In a shoulder drive this part takes the motor's torque to a layshaft, and must let go when lifted. Heights start at the layshaft's face on which it rests.

- Layshaft: 5.96 mm diameter. On its face stands a dog, 9.4 mm across and 1.6 mm high, with five round gaps 4.2 mm wide, centred 5.3 mm from the axis.
- Motor pinion: 14 teeth, module 0.7, shift +0.3, 28 mm away, with teeth from 0 to 6 mm. The mesh must survive the lift.
- An eccentric lifts the part by 2.2 mm from below, on one side only, from 7.5 mm off the axis outward.
- A spring of 10 mm bore and 11.6 mm outside presses it down with 8 N, from a washer at 12.5 mm.
- Another shaft, 7.6 mm across, stands 28 mm away.
- Torque: 4.7 N m.
- It must slide without jamming, in grease. Ten a year.

The ratio wanted and the 28 mm centres give 66 teeth. With a shift of −0.3 the tips reach 23.6 mm from the axis, 0.6 mm short of the neighbouring shaft. The rim is 3.2 mm thick, so even lifted by 2.2 mm it stays within the pinion's 6 mm.

A recess 1.7 mm deep in the underside takes the dog. Five jaws, 3 mm wide, point inward and drop into the gaps with 1 mm of play, so they find their place easily. They bear at about 4.5 mm radius, where 4.7 N m is some 210 N a jaw if all five share. The lift clears the dog by 0.6 mm.

A push on one side tends to cock the wheel. The hub therefore guides it over 8.4 mm, more than the 7.5 mm at which the push begins. The hub's top is at 10.1 mm, which leaves 0.2 mm under the washer when lifted, and its 9.4 mm diameter centres the spring.

Teeth and jaws wear, so it is 16MnCr5, turned, milled, hobbed, case-hardened and ground.

The part in build123d (millimetres):

```python
"""Shoulder clutch wheel. The layshaft's face on which it rests is at z = 38.5."""

import math
from build123d import *

LEAD = 0.4  # lead-in of seats and shaft ends
BASE_Z = 51.5
STAGE1_Z = 38.5
STAGE1 = {"common": (0.7, 18, 62), "shoulder": (0.7, 14, 66)}  # module, pinion, wheel
SHIFT, BACKLASH = 0.3, 0.06
JOURNAL_D = 6
BUSH_SEAT = 3.5
BUSH_L = 4
DOG_H = 1.6
CLUTCH_W = 3.2
CLUTCH_TRAVEL = 2.4
JAWS = 5
JAW = (5, 3)
JAW_ROOM = 13.6


def polar(r, angle, about=(0, 0)):
    return (about[0] + r * math.cos(math.radians(angle)), about[1] + r * math.sin(math.radians(angle)))


def tip(module, teeth, shift=0.0):
    return module * (teeth + 2 + 2 * shift)


def level(z):
    return Plane.XY.offset(z)


def near(shapes, radius, about=(0, 0)):
    return [s for s in shapes if abs(math.dist((s.X, s.Y), about) - radius) < 0.01]


def outline(points, plane=Plane.XY, radius=0.0):
    with BuildSketch(plane, mode=Mode.PRIVATE) as sketch:
        Polygon(*points, align=None)
        if radius:
            fillet(sketch.vertices(), radius)
    return sketch.sketch


def turned(profile):
    revolve(outline(profile, Plane.XZ), Axis.Z)


def stepped(z0, *steps, bore=0.0, lead=LEAD):
    """Half section (r, z) of a round piece: from z0 upward, steps of (diameter, top), with chamfered ends."""
    points, z = [], z0
    for d, top in steps:
        points += [(d / 2, z), (d / 2, top)]
        z = top
    (first, _), (last, _) = points[0], points[-1]
    if lead:
        points = [(first - lead, z0), (first, z0 + lead), *points[1:-1], (last, z - lead), (last - lead, z)]
    return [(bore / 2, z0), *points, (bore / 2, z)]


def gear_teeth(module, teeth, shift, z0, z1):
    """Cuts the gaps of a 20 degree spur gear; a tooth points along +x."""
    pressure = math.radians(20)
    pitch = module * teeth / 2
    base, root, top = pitch * math.cos(pressure), pitch + module * (shift - 1.25), pitch + module * (shift + 1.05)
    thick = module * (math.pi / 2 + 2 * shift * math.tan(pressure)) - BACKLASH

    def flank(r, hand):
        roll = math.acos(min(base / r, 1))
        tooth = thick / (2 * pitch) + math.tan(pressure) - pressure - math.tan(roll) + roll
        return polar(r, hand * (180 / teeth - math.degrees(tooth)))

    foot = max(base, root)
    with BuildSketch(mode=Mode.PRIVATE) as gap:
        with BuildLine():
            for hand in (1, -1):
                ThreePointArc(flank(foot, hand), flank(0.6 * foot + 0.4 * top, hand), flank(top, hand))
                if foot > root:
                    Line(flank(root, hand), flank(foot, hand))
            Line(flank(root, 1), flank(root, -1))
            Polyline(flank(top, 1), (top + module, 0), flank(top, -1))
        make_face()
    with BuildSketch(level(z0), mode=Mode.PRIVATE) as gaps:
        with PolarLocations(0, teeth, 180 / teeth):
            add(gap.sketch)
    extrude(gaps.sketch, z1 - z0, dir=(0, 0, 1), mode=Mode.SUBTRACT)


UPPER_BUSH_Z = BASE_Z + BUSH_SEAT - BUSH_L


def clutch_wheel_profile(kind):
    module, _, teeth = STAGE1[kind]
    return stepped(STAGE1_Z, (tip(module, teeth, -SHIFT), STAGE1_Z + CLUTCH_W), (9.4, UPPER_BUSH_Z - CLUTCH_TRAVEL), bore=JOURNAL_D, lead=0.3)


kind = "shoulder"

module, _, teeth = STAGE1[kind]
with BuildPart() as piece:
    turned(clutch_wheel_profile(kind))
    gear_teeth(module, teeth, -SHIFT, STAGE1_Z, STAGE1_Z + CLUTCH_W)
    with BuildSketch(level(STAGE1_Z)) as room:
        Circle(JAW_ROOM / 2)
        for k in range(JAWS):
            SlotCenterPoint(polar(JAW_ROOM, 360 * k / JAWS), polar(JAW[0], 360 * k / JAWS), JAW[1], mode=Mode.SUBTRACT)
        fillet(near(room.vertices(), JAW_ROOM / 2), 1.1)
    extrude(amount=DOG_H + 0.1, mode=Mode.SUBTRACT)

result = piece.part
```
